This plate links three things at the end of a welding robot: a holder block on the wrist, the torch, and a small laser sensor that looks ahead at the seam. All three have their mounting faces in one plane and lie on the same side of the plate. x runs forward from the robot's flange, y sideways from its axis.

- Block: M6 threads at (114, -49) and (130, -32); 5 mm pins at (105, -55) and (136, -23).
- Torch, 2.1 kg: M6 threads at (42, -114) and (88, -116); pins at (32, -118) and (99, -118).
- Seam sensor, 0.38 kg: M5 threads at (279, -73) and (287, -89); pins at (275, -93) and (273, -64).
- The pins are 16 mm long and stand half in each part. The first of each pair is round, the second a diamond pin, which lets its hole lie 0.1 mm off along the line between the two.
- The wrist can twist the tool with up to 56 N m.
- Torch and sensor must keep their places relative to each other.
- Keep it light. 200 a year.

Three mounting faces in one plane call for one flat plate. All screws go in from the free side, and the seam sensor is pinned to the same piece as the torch, so the two can't shift against each other.

The plate is 15 mm 6061 aluminium, laser cut, with its holes drilled and reamed in a jig. Laser-cut holes wouldn't be true enough for the pins. The thickness gives the pins, which go 8 mm deep, a full seat and makes the long arm to the sensor stiff.

The outline follows the three joints: wide round block and torch, then an arm that reaches to x = 298. Six round windows of 14 to 34 mm take out weight. At the outer 30 mm window in the arm, 31 mm of plate is left, ample for a sensor of 0.38 kg. Three M5 threads in the arm's edge are spare.

CAD program (build123d, mm):

```python
"""Holder plate."""

import math
from typing import NamedTuple
from build123d import *

FLANGE = 105
PITCH = {3: 0.5, 4: 0.7, 5: 0.8, 6: 1, 8: 1.25, 10: 1.5, 12: 1.75, 16: 2, 20: 2.5}
TAP_DRILL = {3: 2.5, 4: 3.3, 5: 4.2, 6: 5, 8: 6.8, 10: 8.5, 12: 10.2, 16: 14, 20: 17.5}
CLEAR = {3: 3.4, 4: 4.5, 5: 5.5, 6: 6.6, 8: 9, 10: 11, 12: 13.5, 16: 17.5, 20: 22}
SPOT_FACE = {3: 6.5, 4: 8, 5: 10, 6: 11, 8: 15, 10: 18, 12: 20, 16: 26, 20: 40}
WASHER = {12: (13, 24, 2.5), 16: (17, 30, 3), 20: (21, 37, 3)}  # bore, outside, thickness
FIT = 0.04  # play of a pilot in its seat, off the shaft
WIDE_FIT = 0.2  # the same, for a milled spigot
PRESS = 0.05  # of a turned tube in a bored seat
Z = Vector(0, 0, 1)


def polar(radius, angle):
    return radius * math.cos(math.radians(angle)), radius * math.sin(math.radians(angle))


def circle_of(count, diameter, start=0):
    return tuple(polar(diameter / 2, start + k * 360 / count) for k in range(count))


def outline(points):
    """A flat face through (u, v) corners; a third number rounds that corner."""
    with BuildSketch() as sketch:
        Polygon(*(p[:2] for p in points), align=None)
        for u, v, radius in (p for p in points if len(p) == 3):
            fillet(sketch.vertices().sort_by_distance((u, v, 0))[0], radius)
    return sketch.face()


def turned(profile, plane=Plane.XY):
    """The solid that a (radius, height) profile sweeps about the plane's normal."""
    with BuildPart() as part:
        revolve(Plane.XZ * outline(profile), Axis.Z)
    return plane * part.solid()


def sleeve(outer, inner, z0, z1, plane=Plane.XY):
    return turned([(inner / 2, z0), (outer / 2, z0), (outer / 2, z1), (inner / 2, z1)], plane)


def prism(points, z0, z1, plane=Plane.XY, taper=0):
    """An outline drawn from z0 to z1 along the plane's normal."""
    with BuildPart() as part:
        extrude(plane.offset(z0) * outline(points), abs(z1 - z0), dir=plane.z_dir * math.copysign(1, z1 - z0), taper=taper)
    return part.solid()


class Holes(NamedTuple):
    """Holes that go in from a face. kind: drill, ream or tap (d is the thread, depth its length); seat: a spot face or counterbore above the face, across and high; deep: how far from the face the drill goes for a thread."""
    face: Plane
    at: list
    d: float
    depth: float
    kind: str = "drill"
    through: bool = True
    seat: tuple = ()
    deep: float = 0
    point: float = 140

    @property
    def drill(self):
        return TAP_DRILL[self.d] if self.kind == "tap" else self.d

    @property
    def drilled(self):
        return self.deep or self.depth + (0 if self.through else 3 * PITCH[self.d] if self.kind == "tap" else 1 if self.kind == "ream" else 0)

    def solids(self):
        r, core = self.d / 2, self.drill / 2
        top = [(0, self.seat[1]), (self.seat[0] / 2, self.seat[1]), (self.seat[0] / 2, 0)] if self.seat else [(0, 0)]
        run_out = [(core, -self.depth), (core, -self.drilled)] if self.kind == "tap" else [(r, -self.drilled)] * (self.kind == "ream")
        end = [(0, -self.depth)] if self.through else [*run_out, (0, -self.drilled - core / math.tan(math.radians(self.point / 2)))]
        hole = turned([*top, (r, 0), (r, -self.depth), *end])
        return [self.face.location * Pos(u, v) * hole for u, v in self.at]

    def threads(self):
        ends = [[list(self.face.from_local_coords((u, v, z))) for z in (0, -self.depth)] for u, v in self.at]
        return [{"male": False, "d": self.d, "pitch": PITCH[self.d], "from": a, "to": b} for a, b in ends]


def tapped(face, at, size, depth, through=False):
    return Holes(face, at, size, depth, "tap", through)


def clearance(face, at, size, depth, sunk=0, washer=False):
    return Holes(face, at, CLEAR[size], depth, seat=(WASHER[size][1] + 1 if washer else SPOT_FACE[size], sunk) if sunk else ())


def reamed(face, at, d, depth, through=False):
    return Holes(face, at, d, depth, "ream", through, point=118 if d >= 12 else 140)


def machine(features):
    """Cuts the features from the part that is being built."""
    for feature in features:
        add(feature.solids(), mode=Mode.SUBTRACT)


class Wave(NamedTuple):
    """A strain wave gear with its crossed roller bearing. The case's rear face is at z = 0, the output toward +z."""
    name: str
    ratio: float
    case: float
    case_long: float
    output: float
    length: float
    shaft: float
    shaft_back: float
    hollow: float
    case_screws: tuple  # size, places
    output_screws: tuple
    grams: float


ROLL_GEAR = Wave("hollow strain wave reducer size 32, 50:1, with crossed roller bearing and an output for 8 M6 on 78", 50, 142, 26, 110, 48, 45, 33, 36, (5, circle_of(12, 132)[1:]), (6, circle_of(8, 78)), 4500)
BEND_GEAR = Wave("strain wave reducer SHG-20-50-2UH, hollow", 50, 90, 17, 70, 32, 30, 21, 21, (3, circle_of(12, 84, 15)),
                 (3, tuple(p for p in circle_of(16, 62, 11.25) if abs(p[1]) < 20)), 1380)  # the output's screws that lie under the wrist's lid
TWIST_GEAR = Wave("strain wave reducer size 20, 50:1, with crossed roller bearing and an output for 8 M4 on 60", 50, 93, 31, 70, 36, 22, -1, 8, (5, circle_of(8, 82, 22.5)), (4, circle_of(8, 60, 22.5)), 980)
SWIVEL_PIN = 25
SWIVEL_PIN_LONG = 70
SWIVEL_MODULE, SWIVEL_PINION_TEETH, CENTRE_GEAR_TEETH = 2, 32, 128
CLAMP_HALF = 42
NOSE_PILOT = 184
STOP_SPIGOT = 36
BELT_PITCH = 5
MOTOR_PULLEY_TEETH = 20
BEND_PULLEY_TEETH = 36
TWIST_X = 57  # the rear face of its reducer
BEND_GUARD_SEAT = 17


def wave_recess(w):
    return {ROLL_GEAR.name: 60, BEND_GEAR.name: 34, TWIST_GEAR.name: 28}[w.name]


def tip_radius(module, teeth):
    return module * (teeth + 2) / 2


r = tip_radius(SWIVEL_MODULE, SWIVEL_PINION_TEETH)
r = tip_radius(SWIVEL_MODULE, CENTRE_GEAR_TEETH)
ROLL_MODULE, ROLL_PINION_TEETH, ROLL_GEAR_TEETH = 1, 40, 72
r = tip_radius(ROLL_MODULE, ROLL_PINION_TEETH)
r = tip_radius(ROLL_MODULE, ROLL_GEAR_TEETH)


def pulley_radius(teeth):
    return teeth * BELT_PITCH / 2 / math.pi - 0.57


r = pulley_radius(MOTOR_PULLEY_TEETH)
r = pulley_radius(BEND_PULLEY_TEETH)
STOP_PIN_D = 44
STOP_PIN_LONG = 42
r, s, z = STOP_PIN_D / 2, (STOP_SPIGOT - FIT) / 2, STOP_PIN_LONG
SWIVEL_PIN_PRESS = 0.06
r, z = (SWIVEL_PIN + SWIVEL_PIN_PRESS) / 2, SWIVEL_PIN_LONG
SLIDER = 40
SLIDER_FOOT = 56
r, s = SLIDER / 2, SLIDER_FOOT / 2
NOSE_LONG = 140
NOSE_SPIGOT = 8
ROLL_SEAT_Z = 36
ROLL_PLATE_THICK = 10
NOSE_BEARING = (110, 150, 20)  # 6922
r, s = (NOSE_PILOT - WIDE_FIT) / 2, NOSE_BEARING[1] / 2
ROLL_GUARD_SEAT, ROLL_SEAL = 33, (32, 45, 7)
ROLL_SHAFT_Z = ROLL_SEAT_Z + ROLL_GEAR.length
ROLL_WEB = 12
r, s, z = NOSE_BEARING[0] / 2, (wave_recess(ROLL_GEAR) - FIT) / 2, NOSE_LONG - ROLL_SHAFT_Z
r, s, h, z = ROLL_SEAL[0] / 2, (ROLL_GUARD_SEAT + PRESS) / 2, 12.5, ROLL_PLATE_THICK + NOSE_SPIGOT + ROLL_SHAFT_Z + ROLL_WEB + 5
r, s, h, z = BEND_GEAR.hollow / 2 - 1, (BEND_GUARD_SEAT + PRESS) / 2, 7, BEND_GEAR.length
FLANGE_THICK, FLANGE_SPIGOT, FLANGE_BORE = FLANGE - TWIST_X - TWIST_GEAR.length, 50, 25  # the face is ISO 9409-1-40-4-M6
r, s, z = (FLANGE_SPIGOT - FIT) / 2, (wave_recess(TWIST_GEAR) - FIT) / 2, FLANGE_THICK
DRESS_SLEEVE = 28
r, z, s = DRESS_SLEEVE + 1, DRESS_SLEEVE + 1, CLAMP_HALF + 9
MOUNT_SEAT = 56
DOWEL = 5
BLOCK_DOWELS, TORCH_DOWELS, CAMERA_DOWELS = [(105, -55), (136, -23)], [(32, -118), (99, -118)], [(275, -93), (273, -64)]
r, s = (FLANGE_BORE - FIT) / 2, MOUNT_SEAT / 2
HOLDER_PLATE_THICK = 15
BLOCK_SCREWS = [(114, -49), (130, -32)]
TORCH_SCREWS = [(42, -114), (88, -116)]
CAMERA_SCREWS = [(279, -73), (287, -89)]
HOLDER_PLATE = [(18, -128, 8), (34, -66, 45), (102, -42, 10), (132, -6, 8), (178, -17, 8), (286, -61, 8), (302, -100, 8), (146, -100, 20), (104, -128, 15)]
EDGE_FROM, EDGE_TO = (Vector(u, v, HOLDER_PLATE_THICK / 2) for u, v, _ in HOLDER_PLATE[4:6])
EDGE_WAY = (EDGE_TO - EDGE_FROM).normalized()
HOLDER_WINDOWS = [(86, -80, 34), (130, -76, 22), (164, -72, 14), (194, -64, 30), (232, -70, 30), (263, -82, 14)]
HOLDER_PLATE_HOLES = {"torch and block screws": clearance(Plane.XY.offset(HOLDER_PLATE_THICK), BLOCK_SCREWS + TORCH_SCREWS, 6, HOLDER_PLATE_THICK),
                      "seam sensor screws": clearance(Plane.XY.offset(HOLDER_PLATE_THICK), CAMERA_SCREWS, 5, HOLDER_PLATE_THICK),
                      "spare holes": tapped(Plane(EDGE_FROM, x_dir=EDGE_WAY, z_dir=Z.cross(EDGE_WAY)), [(u, 0) for u in (18, 48, 90)], 5, 8),
                      "dowel holes": reamed(Plane.XY.offset(HOLDER_PLATE_THICK), BLOCK_DOWELS + TORCH_DOWELS + CAMERA_DOWELS, DOWEL, HOLDER_PLATE_THICK, True)}
thick = HOLDER_PLATE_THICK
shape = HOLDER_PLATE
windows = HOLDER_WINDOWS
holes = HOLDER_PLATE_HOLES.values()

with BuildPart() as part:
    for k, cut in enumerate((shape, *windows)):
        solid = prism(cut, 0, thick) if isinstance(cut, list) else sleeve(cut[2], 0, 0, thick, Plane((*cut[:2], 0)))
        add(solid, mode=Mode.SUBTRACT if k else Mode.ADD)
    machine(holes)

result = part.part
```
